- Drives the rotor of an eight-tube peristaltic pump at up to 240 rpm.
- Datum: the rotor's middle; positions along the axis, positive toward the motor, in mm.
- Two bearings, 6 x 15 x 5, their inner faces at −45 and 45. The inner rings must not creep.
- Three discs with 8 mm bores, centred at −37, 0 and 37, each held by an M3 set screw. Needles run through the middle disc and end in blind holes in the outer two, so the holes of all three must line up.
- Coupling with a 6 mm bore from 62 to 72 and a set screw at 66.
- The front plate is closed at −51.5.
- Stretched tubes pull the rotor sideways with up to 43 N in all. The motor gives at most 0.5 N m.
- Occasional reagent drips and ethanol.
- 1,000 a year are needed.

Between the bearings the shaft is 7.96 mm thick, which suits the discs' 8 mm bores and leaves a shoulder of almost 1 mm for each bearing. It also keeps the rotor straight. With all 43 N at mid-span, the sag is 43 x 95³ / (48 x 193,000 x 197) = 0.02 mm; a 6 mm shaft would sag about three times as much.

It is turned from 303 stainless, which cuts freely and withstands drips. The bearing seats are ground to 6.006 mm, so the inner rings sit tight. Behind the rear seat the shaft drops to 5.98 mm: the bearing slips over that length and is pressed only at its seat, and the coupling slides on.

Four flats, each 5 mm long, take the set screws. They all face the same way, which lines up the needle holes of the three discs, and burrs from the screws stay below the round surface.

The part in OpenSCAD (millimetres):

```openscad
// Rotor shaft.

$fn = 96;

CHEEK = 45;
DISC_Y = 37;
JOURNAL = 6.006;
COUPLING_SCREWS = [66, 78];
FLATS = [[-DISC_Y, 3.5], [0, 3.5], [DISC_Y, 3.5], [COUPLING_SCREWS[0], 2.5]];  // under the set screws

r = JOURNAL / 2;

module block(x0, x1, y0, y1, z0, z1) {
    translate([min(x0, x1), min(y0, y1), min(z0, z1)])
        cube([abs(x1 - x0), abs(y1 - y0), abs(z1 - z0)]);
}

// A solid of revolution about z through [radius, z].
module turned(profile) {
    rotate_extrude()
        polygon(profile);
}

difference() {
    turned([
        [0, -50.5], [2.6, -50.5], [r, -50.1], [r, -CHEEK],
        [3.98, -CHEEK], [3.98, CHEEK], [r, CHEEK], [r, 50.5],
        [2.99, 50.5], [2.99, 70.6], [2.6, 71], [0, 71]
    ]);
    for (flat = FLATS) {
        z = flat[0];
        height = flat[1];
        block(-5, 5, -height, -5, z - 2.5, z + 2.5);
    }
}
```
